- Two bars join the undersides of a small robot's two rails. One also carries the circuit boards, the other the cell holder.
- Datum for both places: the bar's middle, x forward, y to the left.
- Rails: 6 mm wide, centred at y = ±65, each with a tapped M3 hole at x = 0 and 3 mm pin holes at x = ±5.5.
- Board bar: two M3 standoffs, 4.7 mm across flats, stand on top at (6.5, 35) and (−8.74, −17.04), screwed from below.
- Cell bar: two M3 screws come down through the holder at (6.5, 35) and (6.5, 15).
- The bars keep the frame square when the tracks pull against each other with 13.5 N each. Shared by two bars, that is 6.75 N at 65 mm, or about 440 N mm at each bar end.
- Ends no further out than the rails' outer faces, y = ±68.
- 4,000 bars a year, dry indoor use.

One laser-cut shape can serve both places. Turned over end for end, the cell bar's holes fall at (6.5, −35) and (6.5, −15), which don't clash with the standoffs' holes. So every bar has both sets, and there is one part to cut and stock.

The bar is 136 × 20 × 3 mm. A single M3 screw at each end would leave the 440 N mm to friction. A 3 mm hole 5.5 mm beside it takes a spring pin, which carries the moment as about 80 N.

The second standoff's centre lies only 1.26 mm inside the bar's edge, so its hole would break out. An ear of 4.7 mm radius closes the hole and gives the standoff a whole seat; 2 mm fillets blend it into the edge. A 10 mm hole in the middle and two of 6 mm further out are also cut. The flat 6061 blank is tumbled and anodised.

CAD program (build123d, mm):

```python
"""Cross bar."""

from build123d import *

M3_CLEAR = 3.4
FRAME_W = 136
RAIL_T = 6
RAIL_Y = (FRAME_W - RAIL_T) / 2
SHEET_T = 3
BAR_W = 20
BAR_EYE_D, BAR_HOLE_D, BAR_HOLE_Y, BAR_MOUNT = 10, 6, 36.7, (6.5, 35)
BAR_EAR_R, BAR_EAR_FILLET = 4.7, 2  # an ear gives the standoff at the bar's edge a whole seat and a closed hole
FRAME_PIN_X = 5.5
FRAME_PIN_D = 3
CELL_PITCH = 20
POSTS = [(14, 50.8), (66.04, 35.56)]  # the standoffs in the circuit board's own coordinates: its x runs along the bar's -y, its y along the bar's x
BAR_EAR = (BAR_MOUNT[0] + POSTS[1][1] - POSTS[0][1], BAR_MOUNT[1] + POSTS[0][0] - POSTS[1][0])
BAR_HOLDER_HOLE = (BAR_MOUNT[0], CELL_PITCH - BAR_MOUNT[1])

with BuildPart() as bar:
    with BuildSketch() as outline:
        Rectangle(BAR_W, FRAME_W)
        with Locations(BAR_EAR):
            Circle(BAR_EAR_R)
        fillet([v for v in outline.vertices() if abs(v.Y) < RAIL_Y], BAR_EAR_FILLET)
        Circle(BAR_EYE_D / 2, mode=Mode.SUBTRACT)
        with GridLocations(0, 2 * BAR_HOLE_Y, 1, 2):
            Circle(BAR_HOLE_D / 2, mode=Mode.SUBTRACT)
        with Locations(*[(x, s * y) for s in (-1, 1) for x, y in ((0, RAIL_Y), BAR_MOUNT)], BAR_EAR, BAR_HOLDER_HOLE):
            Circle(M3_CLEAR / 2, mode=Mode.SUBTRACT)
        with Locations((FRAME_PIN_X, -RAIL_Y), (FRAME_PIN_X, RAIL_Y)):
            Circle(FRAME_PIN_D / 2, mode=Mode.SUBTRACT)
    extrude(amount=SHEET_T)

result = bar.part
```
